- The mouth through which a drone's 50 L spray tank is filled, for a screw cap and a strainer.
- Datum: where the neck's axis meets the tank's flat, level top. The axis leans 10° toward the side the crew fills from.
- Tank: HDPE, 4 mm wall, with a 92 mm hole. It is moulded without any thread, and the neck must become one tight piece with it.
- Cap: trapezoid thread 112 × 6 mm, 2.5 mm deep, flanks 15°. It needs about 15 mm of thread.
- The cap's foam gasket seals on the neck's top, 30 mm up the axis.
- Strainer: rim 98 mm across and 1.5 thick, below the gasket; under it, 93.4 mm across.
- Knocks from filling hoses; pesticides.
- 400 a year.

To become one piece with the tank, the neck has to be HDPE, welded on with a hot plate. At 400 a year I turn it rather than build a mould with split jaws for the outside thread, and cut the coarse thread on the same machine.

The bore is 94 mm, which passes the strainer's shoulder. At the top a recess 98.4 mm wide and 2 mm deep takes its rim, so the strainer lies 0.5 mm below the sealing face and the gasket closes on the neck itself.

Under the thread the wall is 53.4 − 47 = 6.4 mm thick. That stands knocks and gives the weld about 2,000 mm². The foot is milled off at 10°, so that the neck leans while its whole edge meets the level tank. On the short side about 20 mm of height is left, enough to keep the 15 mm of thread clear of the weld.

The model, in build123d:

```python
"""Filler neck."""

from functools import cache
from math import cos, radians, sin, tan
from build123d import *

NECK_TILT = 10
NECK_H = 30
NECK_D = 112
NECK_BORE = 94
NECK_THREAD_L = 15
STRAINER_D = 98
STRAINER_SEAT = 2
CAP_THREAD = 6
THREAD_DEPTH = 2.5
THREAD_FLANK = 15
THREAD_GROOVE = 2.6
CUT = Mode.SUBTRACT


def figure(points, plane=Plane.XY):
    """A polygon as a sketch; a corner (x, y, r) is rounded."""
    points = list(points)
    if sum(a[0] * b[1] - b[0] * a[1] for a, b in zip(points, points[1:] + points[:1])) < 0:
        points.reverse()
    with BuildSketch(plane) as outline:
        Polygon(*[p[:2] for p in points], align=None)
        for p in points:
            if len(p) > 2 and p[2]:
                fillet(outline.vertices().sort_by_distance((p[0], p[1], 0))[0], p[2])
    return outline.sketch


def turned(profile, mode=Mode.ADD):
    """Revolves an outline of (radius, z) about z."""
    return revolve(figure(profile, Plane.XZ), Axis.Z, mode=mode)


def neck_foot():
    """The plane of the tank's top, in the neck's own frame."""
    return Plane((0, 0, 0), z_dir=(0, sin(radians(NECK_TILT)), cos(radians(NECK_TILT))))


NECK_SEAT = [(STRAINER_D / 2 + 0.2, NECK_H), (STRAINER_D / 2 + 0.2, NECK_H - STRAINER_SEAT), (NECK_BORE / 2, NECK_H - STRAINER_SEAT)]  # the strainer lies below the gasket
NECK_ROOT = NECK_D / 2 - THREAD_DEPTH
NECK_FOOT = -11
NECK_R = NECK_ROOT - 0.1
NECK_PROFILE = [(NECK_R, NECK_H), (NECK_D / 2, NECK_H - THREAD_DEPTH), (NECK_D / 2, NECK_H - NECK_THREAD_L), (NECK_R, NECK_H - NECK_THREAD_L), (NECK_R, NECK_FOOT)]


def cut_thread(root, way, z, turns):
    """A right-hand trapezoid groove from this height down, its floor at this radius, opening outward (1) or inward (-1)."""
    reach = THREAD_DEPTH + 0.2
    flare, half = reach * tan(radians(THREAD_FLANK)), THREAD_GROOVE / 2
    section = figure([(root, -half), (root + way * reach, -half - flare), (root + way * reach, half + flare), (root, half)], Plane.XZ)
    turn = Solid.sweep(section.face(), Edge.make_helix(CAP_THREAD, CAP_THREAD, root), is_frenet=True)
    for k in range(turns):
        add(turn.moved(Pos(0, 0, z - (k + 1) * CAP_THREAD)), mode=CUT)


NECK_GROOVE_Z = NECK_H + CAP_THREAD / 2


@cache
def make_filler_neck():
    """Turned and welded on, as the tank's mould has no inserts to form a thread"""
    with BuildPart() as neck:
        turned([(NECK_BORE / 2, NECK_FOOT), *NECK_PROFILE[::-1], *NECK_SEAT])
        cut_thread(NECK_ROOT, 1, NECK_GROOVE_Z, 4)
        split(bisect_by=neck_foot())
    return neck.part


result = make_filler_neck()
```
